On a seam welder's head, a brass housing at 8 V weld potential must not touch the steel plate bolted to its front, because that plate carries the wheel's drive and cutter. This part separates them. From the shaft's axis, the housing's face reaches 65 mm to each side, 65 mm one way and 60 mm the other. Four M8 screws pass through at 50 mm to the sides and 48 mm up and down; they are insulated in the steel plate. A 54 mm shaft turns in the middle. An O-ring in a recess of 105 mm diameter seals castor oil against this part, and a bearing's 98 mm liner is held in by it. The steel plate holds the shaft's lip seal, and this part is glued to that plate with epoxy. Make 24 a year.

The part needs flat faces, resistance to oil and firmness under screws, more than high voltage strength. Phenolic laminate gives all of these, and 2 mm is ample for 8 V. At this number it is milled from sheet.

The board is 130 x 120 mm with 6 mm corners, centred on the shaft. The last 5 mm of the housing's face stays uncovered, but the steel plate stands 2 mm off it there.

The middle hole is 62 mm, which leaves 4 mm round the shaft. The board therefore covers the whole O-ring and the end of the bearing's liner, so it seals the housing's face and keeps the liner in place. Oil still passes through the middle hole to the steel plate. There the lip seal stops it at the shaft, and the epoxy, laid unbroken round the hole, stops it between board and plate. Four 9 mm holes pass the screws.

CAD program (CadQuery, mm):

```python
"""Plate insulator."""

import cadquery as cq


def grid(us, vs):
    return [(u, v) for u in us for v in vs]


def both(offset, middle=0):
    return (middle - offset, middle + offset)


CLEAR = {3: 3.4, 4: 4.5, 5: 5.5, 6: 6.6, 8: 9, 10: 11, 12: 13.5, 16: 17.5}
CONTACT_D = 62
HOUSING_W = 130
HOUSING_Z = (-60, 65)
PLATE_BOARD = 2
END_SCREWS = grid(both(50), both(48))


def make_plate_insulator():  # keeps the weld current out of the knurl drive and the cutter
    return (
        cq.Workplane("XY")
        .box(HOUSING_W, -2 * HOUSING_Z[0], PLATE_BOARD, centered=(True, True, False))
        .edges("|Z")
        .fillet(6)
        .faces(">Z")
        .workplane(origin=(0, 0, 0))
        .hole(CONTACT_D)
        .pushPoints(END_SCREWS)
        .hole(CLEAR[8])
    )


result = make_plate_insulator()
```
